This cap closes the outer end of a wheel-hub reducer. It stands still while the hub turns round it. Stations run outward from the face of the axle's end plate.

- A fixed ring gear, 69.9 mm outside, stands on the plate from 0 to 16 mm. Twelve M3 screws on a 58 mm circle pass through it into the plate, the first at 15 degrees. Two 4 mm dowels on the same circle, at 90 and 270 degrees, reach 19 mm.
- The plate itself is 80 mm across. Round it sits the standing ring of a wheel bearing, 80 mm bore, outer face at -3 mm. About 1 mm of picked shims, 80.3 x 85, goes between it and the cap.
- A lip seal, 85 x 100 mm, carried in the hub, runs on the cap from 4 to 11 mm. The hub's face is at 11 mm.
- The planets' carrier, 43 mm in diameter, turns inside, out to 19 mm.

The wheel, bore 112 mm, must slide off over the cap. Grease stays in, water stays out.

One turned piece can do three jobs here: clamp the ring gear, limit the bearing's float and give the seal its track. The seal decides the material. Its lip rubs on the cap's 85 mm diameter, which would soon groove aluminium, so the cap is C45, blackened. Plain C45 has only about 200 HB, though, and the lip wants at least 45 HRC and a track without turning marks. So the 85 mm diameter is induction-hardened to 50 to 55 HRC from 4 to 10 mm, and plunge-ground there to Ra 0.2 to 0.8. The heat can warp the 70 mm bore, which has only about 0.1 mm of play on the ring gear, so the bore is finish-turned after hardening. The track is ground last, true to that bore, and stays bright.

An inner seat lands on the ring gear's face and takes all the screw force. A thin skirt, 80.2 to 85 mm, reaches down to the shims, which are picked to leave 0.05 to 0.15 mm there. The skirt so stops the bearing without clamping it.

Outside the seal the cap widens to 96 mm. It stands 1 mm clear of the seal, covers all but the outer 2 mm of it, and still passes the wheel's bore. The middle is hollowed for the planets' carrier and stays 2.5 mm thick.

Every screw hole is a leak path, so each has a recess for a small O-ring at the seat. The dowel holes have one too, because a 3 mm vent lets trapped air out behind each dowel. The M3 heads are sunk.

The model, in FreeCAD:

```python
"""End cap. z runs outward from the skirt's end, which is at -1.95 mm from the end plate's face.

Names that end in _Y are stations from a plane 83 mm inward of that face.
"""

import math
import FreeCAD as App
import Part
from FreeCAD import Vector

EDGE, LEAD = 0.3, 0.5
CLEAR = {2.5: 2.7, 3: 3.4, 4: 4.5, 5: 5.5, 6: 6.6, 8: 9, 10: 11}
COUNTERBORE = {3: (6, 3.3), 5: (9.5, 5.5), 6: (10.5, 6.5)}
WHEEL_FACE_Y = 93
BLOCK_T = 50
FLANGE_SINK = 5
DOWEL_ANGLE = 90
MAIN = (80, 100, 10)
MIDDLE = (20, 32, 7)
HUB_SEAL = (85, 100, 7)
FLANGE_T = 11
CAP_D = 96
CAP_SCREWS, CAP_CIRCLE, DOWEL_D, DOWEL_L, DOWEL_VENT = 12, 58, 4, 24, 3
AXLE_Y = BLOCK_T / 2 - FLANGE_SINK
HUB_Y = AXLE_Y + FLANGE_T + 1
CAP_FACE_Y = WHEEL_FACE_Y + 12
CAP_T = 10
INNER_BEARING_Y = HUB_Y + HUB_SEAL[2] + 1
WEB_Y = INNER_BEARING_Y + MAIN[2] + 1
PILLAR_H = 18
PIN1_L = 22
END_PLATE_Y = WEB_Y + PILLAR_H
END_PLATE_T = 14
DOWEL_DEPTH = 5
OUTER_BEARING_Y = MIDDLE_BEARING_Y = END_PLATE_Y + 1
SPACER_L = 3
SHIM_T = 1
END_FLOAT = 0.05
CAP_Y = OUTER_BEARING_Y + MAIN[2] + SHIM_T + END_FLOAT
RING_Y, RING_D, RING_W = END_PLATE_Y + END_PLATE_T, 70, 16
CAP_GLAND = (1.6, 1.3)
CARRIER_ROOM = 44.5
CHEEK_T = 3
CARRIER_Y = MIDDLE_BEARING_Y + MIDDLE[2] + SPACER_L
CHEEK_Y = CARRIER_Y + PIN1_L - CHEEK_T
CAP_FLOOR_Y = CHEEK_Y + CHEEK_T + 0.5


def polar(radius, angle):
    return radius * math.cos(math.radians(angle)), radius * math.sin(math.radians(angle))


def circle_of(diameter, count, start=0):
    return [polar(diameter / 2, start + 360 * k / count) for k in range(count)]


def section(corners, origin=0):
    """A closed half section as (radius, z) points, z from origin, with its chamfers cut."""
    plain = [Vector(c[0] / 2, c[1] - origin, 0) for c in corners]
    points = []
    for k, corner in enumerate(corners):
        ways = (plain[k - 1], plain[(k + 1) % len(plain)])
        points += [plain[k] + (w - plain[k]).normalize() * corner[2] for w in ways] if len(corner) > 2 else [plain[k]]
    return [(round(p.x, 4), round(p.y, 4)) for p in points]


def sketch_of(points):
    corners = [Vector(r, 0, z) for r, z in points]
    return Part.Face(Part.makePolygon(corners + corners[:1]))


def bore(diameter, depth, x, y, z):
    """A hole down from (x, y, z)."""
    return Part.makeCylinder(diameter / 2, depth, Vector(x, y, z - depth))


def counterbored(size, depth, x, y, z):
    width, sink = COUNTERBORE[size]
    return [bore(width, sink, x, y, z), bore(CLEAR[size], depth, x, y, z)]


CAP_HOLES = circle_of(CAP_CIRCLE, CAP_SCREWS, 180 / CAP_SCREWS)
DOWEL_HOLES = circle_of(CAP_CIRCLE, 2, DOWEL_ANGLE)
CAP_SEAT_Y = RING_Y + RING_W
CAP_DOWEL_DEPTH = DOWEL_L - DOWEL_DEPTH - RING_W + 0.5
CAP_SEALED = [(3, CAP_HOLES), (DOWEL_D, DOWEL_HOLES)]
# The seal's track, from RING_Y + 4 to RING_Y + 10, is induction-hardened to 50 to 55 HRC and plunge-ground to Ra 0.2 to 0.8.
CAP_SECTION = section([
    (MAIN[0] + 0.2, CAP_Y), (HUB_SEAL[0], CAP_Y, LEAD), (HUB_SEAL[0], CAP_FACE_Y - CAP_T), (CAP_D, CAP_FACE_Y - CAP_T, LEAD),
    (CAP_D, CAP_FACE_Y, 1), (0, CAP_FACE_Y), (0, CAP_FLOOR_Y), (CARRIER_ROOM, CAP_FLOOR_Y),
    (CARRIER_ROOM, CAP_SEAT_Y, EDGE), (RING_D, CAP_SEAT_Y), (RING_D, RING_Y + 0.5, LEAD), (MAIN[0] + 0.2, RING_Y + 0.5)], CAP_Y)

cap = sketch_of(CAP_SECTION).revolve(Vector(0, 0, 0), Vector(0, 0, 1), 360)

face_z = CAP_FACE_Y - CAP_Y
holes_cut = []
for x, y in CAP_HOLES:
    holes_cut += counterbored(3, CAP_FACE_Y - CAP_SEAT_Y, x, y, face_z)
for x, y in DOWEL_HOLES:
    holes_cut.append(bore(DOWEL_VENT, CAP_FACE_Y - CAP_SEAT_Y, x, y, face_z))
cap = cap.cut(holes_cut)

# seats of the dowels and O-rings
seat_z = CAP_SEAT_Y - CAP_Y
for x, y in DOWEL_HOLES:
    cap = cap.cut(Part.makeCylinder(DOWEL_D / 2, CAP_DOWEL_DEPTH, Vector(x, y, seat_z)))
    cap = cap.cut(Part.makeCylinder((DOWEL_D - 0.2) / 2, CAP_DOWEL_DEPTH + 0.6, Vector(x, y, seat_z)))
for size, holes in CAP_SEALED:
    cap = cap.cut([Part.makeCylinder((size + CAP_GLAND[0]) / 2, CAP_GLAND[1], Vector(x, y, seat_z)) for x, y in holes])

result = cap.removeSplitter()
Part.show(result)
```
